Each of a vibrating machine's four coil springs stands on a steel plate in the base. Something must centre its lower end there and keep steel from rubbing on steel. Heights are from the plate's top.

1. Plate: 6 mm thick, with a 44.4 mm hole under the spring.
2. Spring: 8 mm wire, 70 mm outside, ends closed and ground flat. Its lower end sits at 6 mm.
3. An M10 rod hangs through spring and plate, and may sway 13 mm to any side without touching.
4. A buffer, 60 mm across, can rise against the plate's underside. Nothing may stand in its way.
5. The spring presses with 375 N at rest and up to 700 N. Its middle coils sway sideways as the machine runs up.
6. Splashed with water; no lubrication.
7. 240 a year.

The seat works as a dry bearing under a moving spring, so I choose acetal, which slides on steel without grease and does not mind water. All its faces are round, and at 240 a year it is turned from bar.

A 78 mm flange, 6 mm thick, carries the end coil. 700 N over the coil's 1,560 mm² is 0.45 N/mm².

A 53 mm boss stands inside the spring's 54 mm bore. It is straight for 8 mm, one wire's thickness, and so holds the end coil alone. Above that it tapers to 46 mm, clear of the coils that sway.

The 36 mm bore gives the 10 mm rod its 13 mm each way. Underneath, a 44 mm spigot drops into the plate's hole. It is 5 mm long, so it ends 1 mm short of the plate's underside and the buffer meets steel. The spring's own force keeps the seat in place.

The part in build123d (millimetres):

```python
"""Lower seat. The spring keeps it in the plate's hole. The tie rod sways freely in its bore."""

import math
from build123d import *

def sin(degrees):
    return math.sin(math.radians(degrees))


def tan(degrees):
    return math.tan(math.radians(degrees))


CHAMFER = 0.5
SPRING_D = 70
SPRING_WIRE = 8
PAD_D, PAD_THICK, CONE_PLAY, CONE_FROM, CONE_TO, CONE_TIP_D = 78, 6, 1, 14, 24, 46  # the flange, and the boss inside the spring; heights from the plate's top
CONE_D = SPRING_D - 2 * SPRING_WIRE - CONE_PLAY
ROD_PASSAGE_D = 36
SEAT_SPIGOT_D = 44
SEAT_SPIGOT = 5
DOWN = (Align.CENTER, Align.CENTER, Align.MAX)


def outline(plane, corners):
    """A face on the plane through corners (u, v), or (u, v, radius) where they are rounded."""
    points = [Vector(c[0], c[1]) for c in corners]
    turns = []
    for k, (here, corner) in enumerate(zip(points, corners)):
        if len(corner) == 2:
            turns.append([here])
            continue
        back, on = ((points[j % len(points)] - here).normalized() for j in (k - 1, k + 1))
        half, radius = back.get_angle(on) / 2, corner[2]
        crown = here + (back + on).normalized() * (radius / sin(half) - radius)
        turns.append([here + back * (radius / tan(half)), crown, here + on * (radius / tan(half))])
    rim = []
    for turn, following in zip(turns, turns[1:] + turns[:1]):
        if len(turn) == 3:
            rim.append(Edge.make_three_point_arc(*turn))
        rim.append(Edge.make_line(turn[-1], following[0]))
    shape = Face(Wire(rim))
    return plane * (shape if shape.normal_at().Z > 0 else -shape)


bore = ROD_PASSAGE_D
spigot = SEAT_SPIGOT

section = [(0, 0), (PAD_D / 2, 0), (PAD_D / 2, PAD_THICK), (CONE_D / 2, PAD_THICK), (CONE_D / 2, CONE_FROM), (CONE_TIP_D / 2, CONE_TO), (0, CONE_TO)]
with BuildPart() as seat:
    revolve(outline(Plane.XZ, section), Axis.Z)
    chamfer(seat.edges().filter_by(GeomType.CIRCLE).group_by(SortBy.RADIUS)[-1], CHAMFER)
    if spigot:
        Cylinder(SEAT_SPIGOT_D / 2, spigot, align=DOWN)
        chamfer(seat.edges().sort_by(Axis.Z)[0], CHAMFER)
    Hole(bore / 2)

result = seat.part
```
